- Joins a drone's sloping leg to the rail that ties it to the next leg.
- Datum: the point where the two tube axes cross.
- Leg: carbon tube, 22 mm outside, passing through. Cross holes of 3.4 mm lie 42 mm above and 25 mm below the datum.
- Rail: carbon tube, 16 mm outside. It leaves at 60° to the upper part of the leg and ends 22 mm from the datum. Cross holes of 3.4 mm at 42 and 61 mm.
- All cross holes are square to the plane of the two tubes.
- The joint slides on from the leg's foot end.
- A 21.3 kg aircraft landing at 1.5 m/s brings 6 J into each leg.
- 40 a year, used outdoors.

Two sleeves meet at 60°, in one piece of sintered PA12. At 40 a year that avoids a mould with angled cores.

The leg's bore is 22.3 mm and open at both ends, so the tee slides up the tube. The sleeve is 32 mm outside, which leaves 4.85 mm of wall. It reaches 56 mm up and 38 mm down, since the rail leans toward the upper side and needs material there.

The rail's socket is 50 mm deep and stops 22 mm from the crossing. At its nearest corner, 3.8 mm of nylon remains between the two bores.

Two M3 bolts hold each tube, so neither can rock about a single bolt when the legs spread in a landing. Their heads and nuts sit in recesses, and the hexagonal pockets hold the nuts while the screws are tightened.

The model, in CadQuery:

```python
"""Leg tee. The origin is where the tube axes cross; z runs down the leg, toward its foot, and the rail leaves toward +y."""

import math
import cadquery as cq

LEG_D = 22
RAIL_D = 16
SOCKET_PLAY = 0.3
SLEEVE_WALL = 5
CROSS_BOLT = {25: 35, 22: 30, 20: 30, 16: 25}  # length of the M3 bolt across a socket, by tube
CLEAR = {2: 2.4, 3: 3.4, 4: 4.5, 5: 5.5}
LEG_RAKE = 30
TEE_UP = 56
TEE_DOWN = 38
TEE_BRANCH = 72
RAIL_STOP = 22
TEE_BOLTS, BRANCH_BOLTS = (-42, 25), (42, 61)


def cos(angle):
    return math.cos(math.radians(angle))


def sleeve(tube, z0, z1, wall=SLEEVE_WALL):
    """The outside of a socket, with rounded ends."""
    return (
        cq.Workplane("XY", origin=(0, 0, z0))
        .circle(tube / 2 + wall)
        .extrude(z1 - z0)
        .faces("|Z")
        .edges()
        .fillet(2)
    )


def socket(tube, z0, z1, through=False):
    """A tube's seat from its floor at z0 to its mouth at z1, with a lead-in."""
    r = (tube + SOCKET_PLAY) / 2
    start = [(0, z0 - 1), (r + 0.8, z0 - 1), (r + 0.8, z0), (r, z0 + 0.8)] if through else [(0, z0), (r, z0)]
    return (
        cq.Workplane("XZ")
        .polyline([*start, (r, z1 - 0.8), (r + 0.8, z1), (r + 0.8, z1 + 1), (0, z1 + 1)])
        .close()
        .revolve(360, (0, 0, 0), (0, 1, 0))
    )


def bolt_seat(tube):
    return (CROSS_BOLT[tube] - 4.5) / 2


def cross_hole(tube, z, deep=8):
    """Hole, head recess and nut pocket of an M3 bolt across a socket; the head lies toward -x."""
    seat = bolt_seat(tube)
    hole = cq.Workplane("YZ", origin=(0, 0, z)).circle(CLEAR[3] / 2).extrude(seat, both=True)
    head = cq.Workplane("YZ", origin=(-seat, 0, z)).circle(6.6 / 2).extrude(-deep)
    nut = cq.Workplane("YZ", origin=(seat, 0, z)).polygon(6, 5.8 / cos(30)).extrude(deep)
    return hole.union(head).union(nut)


def along_rail(body):
    """Swings a body from the z axis onto the rail's axis."""
    return body.rotate((0, 0, 0), (1, 0, 0), -(90 + LEG_RAKE))


tee = (
    sleeve(LEG_D, -TEE_UP, TEE_DOWN)
    .union(along_rail(sleeve(RAIL_D, 0, TEE_BRANCH)))
    .cut(socket(LEG_D, -TEE_UP, TEE_DOWN, through=True))
    .cut(along_rail(socket(RAIL_D, RAIL_STOP, TEE_BRANCH)))
)
for s in TEE_BOLTS:
    tee = tee.cut(cross_hole(LEG_D, s))
for s in BRANCH_BOLTS:
    tee = tee.cut(along_rail(cross_hole(RAIL_D, s)))

result = tee
```
